- Drives two rail wheels of a hanging trolley from one motor shaft between and below them.
- Datum: the motor shaft's axis. The wheels' axes are 70 mm to either side and 152.7 mm above it.
- Each wheel has a 30-tooth rim, module 4 and 20 mm wide.
- The shaft's seat is 25 mm in diameter and 20 mm long, between a shoulder and a circlip, with an 8 mm key standing 3 mm out.
- The shaft gives up to 153 N m and carries one such gear at each end. It also brakes through them.
- Open to barn dust and damp.
- 48 a year.

Both wheels are √(70² + 152.7²) = 168 mm from the shaft. At module 4 that is 84 teeth in the pair, so this gear has 54 and a pitch diameter of 216 mm. It turns the wheels 1.8 times as fast as the shaft.

The teeth are lightly loaded. Even if one mesh took the trolley's whole drive, the force would be 153 / 0.108 = 1.4 kN, or about 42 N/mm² of bending at a width of 20 mm. Wear matters more, because the mesh runs open in dust. I therefore use C45, hobbed from a turned blank, and induction-harden the teeth.

The gear is a plain disc without a hub, as shoulder and circlip are only its own width apart. The keyway is broached through, 8 mm wide. With the torque shared by two gears, the key's side sees 76 / 0.0125 = 6.1 kN on 57 mm², about 110 N/mm². The rims are chamfered by 1 mm, so that the teeth slide past the wheels' teeth at assembly.

CAD program (CadQuery, mm):

```python
"""Travel gear."""

from math import acos, cos, degrees, pi, radians, sin, tan
import cadquery as cq

PINION_KEYWAY = (8, 15.8)
WHEEL_FLANGE_W = 20
TRAVEL_MODULE = 4
PINION_TEETH = 54
PIN_D = 25


def sind(angle):
    return sin(radians(angle))


def cosd(angle):
    return cos(radians(angle))


def tand(angle):
    return tan(radians(angle))


def polar(radius, angle):
    return radius * cosd(angle), radius * sind(angle)


def gear_outline(module, teeth):
    """Involute teeth at 20 degrees, one on +x, with 0.08 modules of backlash; the fillets that the hob leaves at the roots are not drawn"""
    pitch = module * teeth / 2
    base, root, tip = pitch * cosd(20), pitch - 1.25 * module, pitch + module
    middle = 0.6 * root + 0.4 * tip

    def half(r):
        roll = acos(min(1, base / r))
        return degrees((pi / 2 - 0.08) / teeth + tand(20) - radians(20) - tan(roll) + roll)

    step = 360 / teeth
    wire = cq.Workplane("XY").moveTo(*polar(root, -half(root)))
    for k in range(teeth):
        a = k * step
        wire = (
            wire.threePointArc(polar(middle, a - half(middle)), polar(tip, a - half(tip)))
            .threePointArc(polar(tip, a), polar(tip, a + half(tip)))
            .threePointArc(polar(middle, a + half(middle)), polar(root, a + half(root)))
            .threePointArc(polar(root, a + step / 2), polar(root, a + step - half(root)))
        )
    return wire.close()


TIP_R = TRAVEL_MODULE * (PINION_TEETH + 2) / 2

# Cones that chamfer the tips of the teeth by 1 mm
blank = (
    cq.Workplane("YZ")
    .polyline([
        (0, 0),
        (TIP_R - 1, 0),
        (TIP_R + 1, 2),
        (TIP_R + 1, WHEEL_FLANGE_W - 2),
        (TIP_R - 1, WHEEL_FLANGE_W),
        (0, WHEEL_FLANGE_W),
    ])
    .close()
    .revolve(360, (0, 0), (0, 1))
)

bore = cq.Workplane("XY").circle(PIN_D / 2).extrude(WHEEL_FLANGE_W)
keyway = cq.Workplane("XY").box(PINION_KEYWAY[1], PINION_KEYWAY[0], WHEEL_FLANGE_W, centered=(False, True, False))

gear = (
    gear_outline(TRAVEL_MODULE, PINION_TEETH)
    .extrude(WHEEL_FLANGE_W)
    .cut(bore)
    .edges(cq.selectors.RadiusNthSelector(0))
    .chamfer(0.5)
    .intersect(blank)
    .cut(keyway)
)

result = gear
```
